The rear rail closes the arm's end of a welded skid that carries a spray robot and a turntable.

- Joins two long rails of hollow section, 120 wide, 180 high and 5 mm thick, at right angles. The frame is 1220 mm wide outside, and its corners must be closed, with top and underside flush.
- The control cabinet's cables enter here. They need a straight way at least 70 mm across through the rail, centred 200 mm to one side of the skid's middle and 90 mm above the rail's underside.
- Load: a person stepping on it, 1.5 kN, and at worst the arm's full waist torque of 900 N m as sideways bending.
- Indoors, abrasive dust, painted with the frame.
- 20 a year.

Matching the long rails' section makes the corners simple, so this is the same 120 × 180 × 5 tube in S235, sawn at 45° at both ends. It measures 1220 mm along the outside and 980 mm along the inside. The mitres close the tube ends without cap plates.

The cable way is an 80 mm hole through both walls at mid-height, where it costs least in vertical bending. It does cost sideways: the hole takes metal from the two walls that resist it. Even so, the whole 900 N m on the remaining section of about 71 cm³ gives 13 MPa. A person in the middle adds under 3 MPa. Strength therefore doesn't set the wall; the match at the weld does.

Left bare, the hole's square edges in both walls would chafe the cables, some of which carry 400 V. They are therefore deburred and, after painting, lined with clip-on edging strip for 5 mm plate before any cable is drawn in. The hole is 80 mm so that strip standing up to 5 mm into it all round leaves the 70 mm that the cables need.

A 9 mm vent is drilled in the underside, 300 mm from the middle.

CAD program (CadQuery, mm):

```python
"""Rear rail. x runs along it from the skid's middle, z = 0 lies 90 above its underside, and its long outer side faces -y."""

import cadquery as cq

SKID_WIDTH = 1220
RAIL_WIDTH, RAIL_HEIGHT, RAIL_WALL, RAIL_CORNER = 120, 180, 5, 8
CABLE_WAY_D, CABLE_WAY_Y = 80, 200  # the hole for the control cabinet's cables, and its distance from the skid's middle


def rounded_bar(length, width, height, radius):
    return cq.Workplane("XY").box(length, width, height).edges("|X").fillet(radius)


def mitred_rail(length):
    long, short = length / 2 + RAIL_WIDTH / 2, length / 2 - 1.5 * RAIL_WIDTH
    outer = rounded_bar(length + 2, RAIL_WIDTH, RAIL_HEIGHT, RAIL_CORNER)
    inner = rounded_bar(length + 2, RAIL_WIDTH - 2 * RAIL_WALL, RAIL_HEIGHT - 2 * RAIL_WALL, RAIL_CORNER - RAIL_WALL)
    mitre = (
        cq.Workplane("XY")
        .polyline([(-long, -RAIL_WIDTH), (long, -RAIL_WIDTH), (short, RAIL_WIDTH), (-short, RAIL_WIDTH)])
        .close()
        .extrude(RAIL_HEIGHT, both=True)
    )
    vent = cq.Workplane("XY", origin=(300, 0, -RAIL_HEIGHT / 2)).circle(9 / 2).extrude(RAIL_WALL)
    return outer.cut(inner).intersect(mitre).cut(vent)


def make_rear_rail():
    # deburred, and lined with edging strip after painting
    cable_way = (
        cq.Workplane("XZ", origin=(CABLE_WAY_Y, RAIL_WIDTH / 2, 0))
        .circle(CABLE_WAY_D / 2)
        .extrude(RAIL_WIDTH)
    )
    return mitred_rail(SKID_WIDTH).cut(cable_way)


result = make_rear_rail()
```
